This is the outside half of a walking toy's right thigh, which swings ±10° at the hip. Heights are from the floor, y is forward of the hip's axis, depth is outward from the seam.

- Hip: a 5 mm steel journal at (0, 146.5) ends at depth 4.7 in a 0.6 mm chamfer. A 6 mm washer is screwed on its end, and the thigh needs slight end play under it.
- Knee: a 3 mm steel pin at (0, 91). The shin's fork is 17 mm wide, centred on the seam, with discs of 20 mm.
- Link: 5.6 mm thick, centred on the seam, pivoted at y −11.2 at both heights. Its bar spans y −10.2 to −1.2 and needs guiding for assembly.
- Motor lead: two 0.8 mm wires near y 3.9, kept off link and journal.
- Inner half: a 2.3 mm screw at (9.4, 131.4) in a 5 mm socket, 0.8 mm deep; 2.6 mm holes at (11, 104) and (7.8, 144.6). Its own hip bore bears from 7.7 to 10.4 mm inward of the seam.
- Outer pad: 2.4 mm pegs at (0, 134) and (0, 117.6).

The foot may be pulled with 67 N, or shoved sideways with 25 N at the sole, 144 mm under the hip. 100,000 a year.

With the openings for link and lead on the seam, both can be laid into this half before the thigh closes. It is an ABS moulding, drawn outward, with 1.6 mm walls.

The hip bore is 5.12 mm wide and 3 mm long, and ends at depth 4.3. A 6.4 mm recess beyond it takes the washer, which leaves 0.4 mm of end play. The bore's lead-in takes 0.3 mm of its length and the journal's chamfer 0.2 mm. With the thigh out against the washer another 0.4 mm is lost, and 2.1 mm bear. Even if this half took the whole 67 N, the bore would bear 67 / (5 × 2.1) = 6.4 MPa. The shove asks more. The bores of the two halves take it 11.7 mm apart, with 25 × 144 / 11.7 = 308 N each, which is 308 / (5 × 2.1) = 29 MPa here. ABS yields at about 40 MPa, so the bore stands this short load.

Below, half of a tongue reaches to depth 8.2, 0.3 mm inside the fork. Its 3.12 mm bore turns on the knee pin and has a lead-in. The thigh is cut back round the shin's discs.

Ribs stand 0.25 mm behind and 0.4 mm ahead of the link, and keep its upper eye in line while the axle goes in. Two ribs have 1 mm slits that hold the wires.

Two 2.4 mm pegs and the screw's boss line up the halves, and through holes take the pad's pegs.

The part in CadQuery (millimetres):

```python
"""Right thigh outer."""

import math
import cadquery as cq

WALL = 1.6
DRAFT = 1.5  # degrees, on skins
RIB_DRAFT = 0.6  # degrees, on bosses, ribs and bores
SHUT_DRAFT = 3  # degrees, on the edges of openings where cavity and core shut on each other
RIB = 1.2
PLAY, PIN_PLAY = 0.2, 0.12  # of a moulded peg or journal and of a steel pin in its bore
PILOT_D = 1.8
BOSS_D = 4.8
SPIGOT = 0.8  # a boss enters the other half so far
PEG_D = 2.4
LEG_X = 28.3
HIP_Z = 146.5
KNEE_Z = 91
LINK_Y = -11.2
HIP_D = 5
HIP_END = 33
LINK_HALF = 2.8
LINK_BAR = (1, 10)  # its rear and front edges, ahead of its eyes
LEAD_Y = 3.9
LEAD_CLIPS = (127.6, 139.4)  # heights of the slit ribs that keep it clear of link and axle
THIGH_ROWS = [(90.3, -11, 17.3, 13.2, 13.3), (94.5, -12, 18.6, 16, 15.4), (101, -12.5, 18.5, 16.3, 15.4), (115, -14, 18, 15.3, 14.7),
              (128, -14.5, 17, 13.4, 13.8),
              (140, -13.5, 14, 10.4, 12.5), (147, -11.5, 10.3, 7.6, 11.6), (150.2, -8.5, 7, 5, 11.2), (151.5, -5.5, 4, 3, 11)]
THIGH_SCREW, PAD_PEGS = (9.4, 131.4), [(0, 134), (0, 117.6)]  # the screw lies beside the pelvis
KNEE_D = 20
TONGUE_HALF = 8.2
TONGUE_FOOT = 83
PIN_D = 3
TONGUE = [(-9.2, 107), (-13.2, 97), (-7.4, 96.4), (-7.4, TONGUE_FOOT, 6.5), (14, TONGUE_FOOT, 3), (14, 107)]
UP = cq.Vector(0, 0, 1)


def tan(degrees):
    return math.tan(math.radians(degrees))


def rectangle(a0, a1, z0, z1):
    return [(a0, z0), (a1, z0), (a1, z1), (a0, z1)]


def slab(corners, start, end, draft=RIB_DRAFT, grow=0.0, true_at=None):
    """A prism on (a, z, corner radius) that narrows from the height start to the height end. The outline, grown by grow, is true at start or at true_at."""
    grow += 0 if true_at is None else abs(true_at - start) * tan(draft)
    flat = [(cq.Vector(c[0], c[1], 0), c[2] if len(c) > 2 else 0) for c in corners]
    ways = [(q - p).normalized() for (p, _), (q, _) in zip(flat, flat[1:] + flat[:1])]
    sketch = cq.Workplane("YZ", origin=(start, 0, 0))
    for k, ((p, r), u, v) in enumerate(zip(flat, ways[-1:] + ways, ways)):
        m, n = u.cross(UP), v.cross(UP)
        p = p + (m + n) * (grow / (1 + m.dot(n)))
        if r:
            r += grow
            half = u.getAngle(v) / 2
            a, b = p - u * (r * math.tan(half)), p + v * (r * math.tan(half))
            middle = p + (v - u).normalized() * (r / math.cos(half) - r)
            sketch = sketch.lineTo(a.x, a.y).threePointArc((middle.x, middle.y), (b.x, b.y))
        else:
            sketch = sketch.lineTo(p.x, p.y) if k else sketch.moveTo(p.x, p.y)
    return sketch.close().extrude(end - start, taper=draft)


def rib(corners, top, root=32):
    """A rib that stands from the wall down to the height top, where its outline is true."""
    return slab(corners, root, top, true_at=top)


def opening(corners, end):
    """A notch that rises from the seam to the height end. It is true halfway up, and its edges lean for the mould's shut-off."""
    return slab(corners, -1, end, SHUT_DRAFT, true_at=end / 2)


def turned(at, profile):
    """A body of revolution about the place, from (radius, height)."""
    c, s = math.cos(math.radians(73)), math.sin(math.radians(73))
    plane = cq.Plane(origin=(0, *at), xDir=(0, c, s), normal=(0, s, -c))
    return cq.Workplane(plane).polyline(profile).close().revolve(360, (0, 0, 0), (0, 1, 0))


def post(at, d, start, end, draft=RIB_DRAFT):
    """A round boss or hole of diameter d at the height start, which widens toward the height end."""
    return turned(at, [(0, start), (d / 2, start), (d / 2 + (end - start) * tan(draft), end), (0, end)])


def row_at(table, column, value):
    """The row of a rising table at that value."""
    k = min(max(sum(row[column] <= value for row in table), 1), len(table) - 1)
    a, b = table[k - 1], table[k]
    return [p + (q - p) * (value - a[column]) / (b[column] - a[column]) for p, q in zip(a, b)]


def span(a, b):
    """The distance between two rows."""
    return math.hypot(b[0] - a[0], max(abs(q - p) for p, q in zip(a[1:], b[1:])))


def faired(rows, steps=40):
    """Many rows, on curves that pass through the given ones and never overshoot them."""
    spans = [span(a, b) for a, b in zip(rows, rows[1:])]
    rates = [[(q - p) / s for p, q in zip(a, b)] for a, b, s in zip(rows, rows[1:], spans)]
    slopes = [rates[0], *([2 * p * q / (p + q) if p * q > 0 else 0 for p, q in zip(a, b)] for a, b in zip(rates, rates[1:])), rates[-1]]
    return [[(1 + 2 * t) * (1 - t) ** 2 * a + t * (1 - t) ** 2 * s * p + t * t * (3 - 2 * t) * b + t * t * (t - 1) * s * q
             for a, b, p, q in zip(rows[k], rows[k + 1], slopes[k], slopes[k + 1])]
            for k, s in enumerate(spans) for t in (i / steps for i in range(steps))] + [list(rows[-1])]


def stations(table, count):
    """Rows at even steps along the table's outline."""
    run = [0]
    for a, b in zip(table, table[1:]):
        run.append(run[-1] + span(a, b))
    table = [[s, *row] for s, row in zip(run, table)]
    return [row_at(table, 0, table[-1][0] * k / (count - 1))[1:] for k in range(count)]


def inset_rows(table, inset):
    """The rows (z, a0, a1, h) that lie inset inside the table's."""
    z0, z1, out = table[0][0], table[-1][0], []
    for row in table:
        z = z0 + inset + (row[0] - z0) * (z1 - z0 - 2 * inset) / (z1 - z0)
        near = [(row_at(table, 0, min(max(z + inset * math.sin(k / 10), z0), z1)), inset * math.cos(k / 10)) for k in range(-15, 16)]
        out.append([z, *(way * min(way * r[i] - step for r, step in near) for i, way in ((1, -1), (2, 1), (3, 1)))])
    return out


def quarter(rim, crest, fullness):
    """Control points (a, h) of a quarter section from the seam to the crest. Fullness 2 is an ellipse, 5 nearly square."""
    k = (8 * 2 ** (-1 / fullness) - 4) / 3
    corner = rim[0] + math.copysign(min((crest[1] - rim[1]) * tan(DRAFT), abs(crest[0] - rim[0]) / 3), crest[0] - rim[0])
    return [rim, (rim[0] + (corner - rim[0]) * k, rim[1] + (crest[1] - rim[1]) * k), (crest[0] + (corner - crest[0]) * k, crest[1]), crest]


def hull(rows, fullness, inset=0.0):
    """Half of a smooth body through rows (z, a0, a1, h), with drafted ends. An inset one is the room inside, and reaches past the seam."""
    table = faired(rows)
    table = inset_rows(table, inset) if inset else table
    low, high, base, wires = table[0][0], table[-1][0], -0.3 if inset > 0 else 0, []
    for z, a0, a1, h in stations(table, max(2 * len(rows), 8)):
        lean = tan(DRAFT) * (low + high - 2 * z) / (high - low)
        crest = ((a0 + a1) / 2, h)
        sides = quarter((a0, base), crest, fullness[0]), quarter((a1, base), crest, fullness[1])[::-1]
        wires.append(cq.Wire.assembleEdges([cq.Edge.makeBezier([cq.Vector(v, a, z + lean * v) for a, v in points]) for points in sides]))
    skin = [f for f in cq.Solid.makeLoft(wires).Faces() if f.geomType() != "PLANE"]
    rails = [e for f in skin for e in f.Edges() if all(abs(e.positionAt(t).x - base) < 1e-4 for t in (0, 0.5, 1))]
    ends = (wires[0], wires[-1])
    chords = [cq.Edge.makeLine(w.startPoint(), w.endPoint()) for w in ends]
    caps = [cq.Face.makeFromWires(cq.Wire.assembleEdges([*w.Edges(), chord])) for w, chord in zip(ends, chords)]
    floor = cq.Face.makeFromWires(cq.Wire.assembleEdges([*rails, *chords]))
    return cq.Solid.makeSolid(cq.Shell.makeShell([*skin, *caps, floor])).fix()


def pilot(at, depth, tip=-SPIGOT):
    """A pilot hole with a lead-in, cored down to the given height."""
    r = PILOT_D / 2
    return turned(at, [(0, tip - 1), (r + 0.3, tip - 1), (r + 0.3, tip), (r, tip + 0.4), (r - (depth - tip) * tan(0.55), depth), (0, depth)])


def pin_bore(at, d, start, end):
    """A bore for a pin or peg, from start to end: a lead-in, and a straight seat of 2.7 at most."""
    r = d / 2
    taper = [(r + 0.08, start + 0.3), (r, end - 2.6)] if end - start > 3 else [(r, start + 0.3)]
    return turned(at, [(0, start - 1), (r + 0.3, start - 1), (r + 0.3, start), *taper, (r, end), (0, end)])


def lead_in(at, d, mouth, way, size=0.4):
    """The chamfer of a bore that runs from the height mouth along way, 1 or -1."""
    r = d / 2
    return turned(at, [(0, mouth - way), (r + size, mouth - way), (r + size, mouth), (r - 0.1, mouth + way * (size + 0.1)),
                       (0, mouth + way * (size + 0.1))])


def peg(at, d, root, tip):
    """A peg with a lead-in."""
    way = math.copysign(1, tip - root)
    return turned(at, [(0, root), (d / 2, root), (d / 2, tip - 0.3 * way), (d / 2 - 0.3, tip), (0, tip)])


def depth_at(body, at):
    """How high a body's skin stands over the place."""
    line = cq.Edge.makeLine(cq.Vector(-1, *at), cq.Vector(40, *at))
    return max(v.X for v in line.intersect(body).Vertices())


HIP = (0, HIP_Z)
KNEE = (0, KNEE_Z)


def thigh_hull(inset=0.0):
    return hull([row[:4] for row in THIGH_ROWS], (3, 3.5), inset)


def thigh_form(skin, inset=0.0):
    """The thigh, cut back round the knee discs, with the tongue of the knee."""
    return (
        cq.Workplane(obj=skin)
        .cut(post(KNEE, KNEE_D + 0.9 + 2 * inset, -1, 20))
        .cut(slab(rectangle(-20, 0, 80, 99.9), 20, -1, grow=inset))
        .union(slab(TONGUE, -0.3 if inset else 0, TONGUE_HALF - inset, grow=-inset))
    )


def thigh_notches():
    """Openings for the link and for the motor's lead at the knee. All lie on the seam, so that both are laid into an open half."""
    return [slab(rectangle(-20, -5.6, 139.8, 156), -1, LINK_HALF + 1),
            opening(rectangle(-20, -4.4, 86, 101.6), LINK_HALF + 0.4), slab(rectangle(3, 9, 80, 87), -1, 2.4)]


def thigh_guides():
    """Ribs in the outer half: the link lies between two, which hold its upper eye in line for the axle, and the lead in a slit in two"""
    (low, high), (rear, front) = LEAD_CLIPS, (LINK_Y + edge for edge in LINK_BAR)
    ribs = [rib(rectangle(a0, a1, z, z + RIB), 0.2, 20) for a0, a1, z in ((-20, rear - 0.25, low), (front + 0.4, LEAD_Y + 2, low),
                                                                         (LEAD_Y - 2, LEAD_Y + 2, high))]
    slit = slab(rectangle(LEAD_Y - 0.5, LEAD_Y + 0.5, low - 2, high + 3), -1, 2.6, 3, true_at=2.6)
    return [r.cut(slit) for r in ribs]


HIP_SEAT = HIP_END - LEG_X - 0.4  # floor of the recess for the hip's washer
THIGH_PEGS = [(11, 104), (7.8, 144.6)]


def make_right_thigh_outer():
    skin = thigh_hull()

    # the room inside, less the bosses and ribs that stand in it
    room = thigh_form(thigh_hull(WALL), WALL)
    bosses = [post(THIGH_SCREW, BOSS_D, -SPIGOT, 20), post(HIP, 8.6, HIP_SEAT - 3, 20), post(KNEE, 6.2, 0.2, 20),
              *(post(at, 3.6, 0, 20) for at in THIGH_PEGS)]
    for body in bosses + thigh_guides():
        room = room.cut(body)

    part = thigh_form(skin).cut(room)
    for at in THIGH_PEGS:
        part = part.union(peg(at, PEG_D, 0, -2.5))
    for notch in thigh_notches():
        part = part.cut(notch)

    # the end of the screw boss, past the seam, and its pilot hole
    part = part.union(post(THIGH_SCREW, BOSS_D, -SPIGOT, 0)).cut(pilot(THIGH_SCREW, 9))

    # hip and knee bores
    part = (
        part.cut(pin_bore(HIP, HIP_D + PIN_PLAY, HIP_SEAT - 3, HIP_SEAT))
        .cut(post(HIP, 6.4, HIP_SEAT, 14))
        .cut(pin_bore(KNEE, PIN_D + PIN_PLAY, 0.2, TONGUE_HALF + 0.1))
        .cut(lead_in(KNEE, PIN_D + PIN_PLAY, TONGUE_HALF, -1))
    )
    for at in PAD_PEGS:
        depth = depth_at(skin, at)
        part = part.cut(post(at, PEG_D + PLAY, depth - 4, depth + 3, 0))
    return part


result = make_right_thigh_outer()
```
